Design the upper side member of the protective cage on an underwater crawler. It also carries half of the vehicle on the crane.

Datum: the middle of the front support's foot, at the height of the member's axis; y runs aft.

- Supports with 20.25 mm holes at y = −19.5 and 245.5 mm, welded on.
- A lifting clamp with a 20 mm bore at y = 96 pulls up with 425 N.
- A cross tube is welded on at y = −133; another meets the member at y = −243, 141 mm down.
- The member's lower end passes through a 20.25 mm hole in a 3 mm angle, 156 mm down, at y = −196 to −193.
- At y = 252 a removable hoop begins. A 15.7 mm spigot enters the member from y = 190 and is plug-welded from below at y = 199.
- Sea water, and knocks against quays.
- 20 a year.

Clamps and supports ask for 20 mm outside, and the spigot for a 16 mm bore. That makes a tube of 20 × 2 mm, in 6063-T6 because it is welded and lives in the sea.

The lifting load, between supports 265 mm apart, gives 425 × 115.5 × 149.5 / 265 = 27.7 N m. The tube's section modulus is 464 mm³, so the stress is 60 MPa.

The top run and the lower end are 156 mm apart. One half turn of 78 mm radius joins them and passes through the lower cross tube's position, so the bow has no joint where it gets knocked. At 3.9 diameters the turn suits an ordinary tube bender. A 32 mm straight tail follows the turn and takes the tube through the angle.

One 6 mm hole in the underside at y = 199 is for the spigot's plug weld. The finished cage is powder coated.

CAD program (build123d, mm):

```python
"""Rail. The brief's datum lies at y = -103, z = 380 here; y runs aft and z up."""

from types import SimpleNamespace as Sizes
from build123d import *

PITCH = {3: 0.5, 4: 0.7, 5: 0.8, 6: 1, 12: 1.5, 20: 1.5}
TUBE_D, TUBE_WALL = 20, 2
RAIL_Z = 380
LOOP_R = 78
LOOP_FRONT = -300
LOOP_TAIL = 32
LOOP_Z = RAIL_Z - LOOP_R
TAIL_Z = LOOP_Z - LOOP_R
HOOP = Sizes(joint=149, spigot_d=15.7, spigot=(87, 199), weld_y=96, screw_ys=(166, 189))  # the rear hoop comes off
UP = (Align.CENTER, Align.CENTER, Align.MIN)


def plain(at, along, d, depth, reamed=False, through=True):
    return {"at": tuple(at), "along": tuple(along), "d": d, "depth": depth, "reamed": reamed, "through": through}


def drill(holes):
    """Sinks the holes into the part that is being built; a blind thread has three pitches of drilled hole under it."""
    for hole in holes:
        with Locations(Plane(hole["at"], z_dir=hole["along"])):
            Cylinder(hole["d"] / 2, hole["depth"], align=UP, mode=Mode.SUBTRACT)
            if hole.get("tap") and not hole["through"]:
                pitch = PITCH[hole["tap"]]
                Cylinder((hole["d"] - pitch) / 2, hole["depth"] + 3 * pitch, align=UP, mode=Mode.SUBTRACT)


RAIL_HOLE = [plain((0, HOOP.weld_y, RAIL_Z - TUBE_D / 2), (0, 0, 1), 6, TUBE_WALL + 1)]  # for the spigot's plug weld


def sweep_loop(y, way):
    """From its tail round a half turn, and along the top to the hoop's joint."""
    tail = y - way * LOOP_TAIL
    with BuildLine(Plane.YZ, mode=Mode.PRIVATE) as path:
        Line((tail, TAIL_Z), (y, TAIL_Z))
        ThreePointArc((y, TAIL_Z), (y + way * LOOP_R, LOOP_Z), (y, RAIL_Z))
        Line((y, RAIL_Z), (HOOP.joint, RAIL_Z))
    with BuildSketch(Plane((0, tail, TAIL_Z), z_dir=(0, way, 0)), mode=Mode.PRIVATE) as wall:
        Circle(TUBE_D / 2)
        Circle(TUBE_D / 2 - TUBE_WALL, mode=Mode.SUBTRACT)
    sweep(wall.sketch, path.wire())


with BuildPart() as rail:
    sweep_loop(LOOP_FRONT, -1)
    drill(RAIL_HOLE)

result = rail.part
```
